- Takes a servo motor's torque to the large gear of a robot's shoulder drive.
- All distances run from the motor's mounting face.
- Motor shaft: 19 mm in diameter, ending at 28 mm, with an M6 thread in its end. A 6 mm key lies from 5 to 21 mm, its top 12 mm from the axis.
- Mating gear: module 1.25, 70 teeth, 20° pressure angle, from 45 to 55 mm, on an axis 55 mm away.
- The casting leaves a 42 mm hole round the shaft; the reducer begins at 57 mm.
- Peak torque 9.5 N m in both directions, up to 4,390 rpm, in grease.
- It must come off the shaft again for service.
- 400 pieces a year.

A 55 mm centre distance at module 1.25 means 88 teeth in all, so the pinion has 18. They are 11.5 mm wide and overlap the 10 mm gear at both ends. The peak puts 9.54 / 0.01125 = 848 N on a tooth, about 220 MPa at its root with a form factor of 0.31. 16MnCr5, case-hardened, gives hard flanks over a tough core.

The gear lies beyond the shaft's end, so the teeth stand out on a neck. At 19 mm the neck is thinner than the tooth roots, and the hob runs out over it. An M6 screw enters from the toothed end, its head sunk in an 11 mm bore, and draws the pinion against the shaft's end.

The hub is 34 mm across, which leaves at least 4.3 mm of steel over the keyway and 4 mm of air in the hole. The slotted keyway runs out in a 2 mm groove. Its corners lie 12.66 mm from the axis, so a groove 25 mm across would reach only 12.5 mm and the tool would end in solid steel there. The groove is therefore 26 mm across, which clears the corners by 0.34 mm and still leaves 3.4 mm of steel round it. The bore is ground after hardening.

CAD program (CadQuery, mm):

```python
"""Shoulder pinion. Z = 0 is its toothed end, 56 mm from the motor's mounting face, and Z runs toward the motor."""

import math
import cadquery as cq

LEAD = 0.5

end, motor_at, module, pinion_teeth = 57, 114, 1.25, 18
wheel_at = end + 2
pinion_l = motor_at - wheel_at - 3

BACKLASH = 0.08
PINION_W, PINION_HUB_D, PINION_HUB_L, PINION_BORE_L, PINION_GRIP = 11.5, 34, 26, 24, 17
KEY_W, KEYWAY_R, KEYWAY_L, RELIEF_D, RELIEF_W = 6, 12.3, 17, 26, 2  # DIN 6885 for a shaft of 19


def polar(r, angle):
    return r * math.cos(math.radians(angle)), r * math.sin(math.radians(angle))


def spur_teeth(module, teeth):
    """Involute teeth of 20 degrees."""
    pitch = module * teeth / 2
    base, root, tip = pitch * math.cos(math.radians(20)), pitch - 1.25 * module, pitch + module
    start = max(base, root)
    middle = (start + tip) / 2
    at_start, at_middle, at_tip = (tooth_half_angle(r, module, teeth, BACKLASH) for r in (start, middle, tip))
    sketch = cq.Workplane("XY")
    for k in range(teeth):
        angle = k * 360 / teeth
        foot = polar(root, angle - at_start)
        sketch = sketch.lineTo(*foot) if k else sketch.moveTo(*foot)
        sketch = (
            sketch.lineTo(*polar(start, angle - at_start))
            .threePointArc(polar(middle, angle - at_middle), polar(tip, angle - at_tip))
            .lineTo(*polar(tip, angle + at_tip))
            .threePointArc(polar(middle, angle + at_middle), polar(start, angle + at_start))
            .lineTo(*polar(root, angle + at_start))
        )
    return sketch.close()


def tooth_half_angle(r, module, teeth, backlash):
    pitch, pressure = module * teeth / 2, math.radians(20)
    there = math.acos(min(pitch * math.cos(pressure) / r, 1))
    return math.degrees((math.pi * module / 2 - backlash) / (2 * pitch) + math.tan(pressure) - pressure - math.tan(there) + there)


def turn(*profile):
    """Revolves (radius, height) about Z."""
    return cq.Workplane("XZ").polyline(profile).close().revolve(360, (0, 0, 0), (0, 1, 0))


pitch, hub, top = module * pinion_teeth / 2, PINION_HUB_D / 2, pinion_l
tip, neck, floor = pitch + module, pitch - 1.4 * module, top - PINION_BORE_L

shank = turn((0, PINION_W), (neck, PINION_W), (neck, top - PINION_HUB_L), (tip, top - PINION_HUB_L), (hub, top - PINION_HUB_L + 8),
             (hub, top - LEAD), (hub - LEAD, top), (0, top))

bore = turn((0, 0), (5.5, 0), (5.5, floor - PINION_GRIP), (3.3, floor - PINION_GRIP), (3.3, floor), (9.5, floor),
            (9.5, top - LEAD), (10, top), (0, top))

keyway = (
    cq.Workplane("XY", origin=(0, 0, top - KEYWAY_L))
    .center(KEYWAY_R / 2, 0)
    .rect(KEYWAY_R, KEY_W)
    .extrude(KEYWAY_L)
)

# groove for the keyway's run-out, deeper than its corners
relief = cq.Workplane("XY", origin=(0, 0, top - KEYWAY_L - RELIEF_W)).circle(RELIEF_D / 2).extrude(RELIEF_W)

pinion = (
    spur_teeth(module, pinion_teeth)
    .extrude(PINION_W)
    .union(shank)
    .cut(bore)
    .cut(keyway)
    .cut(relief)
)

result = pinion
```
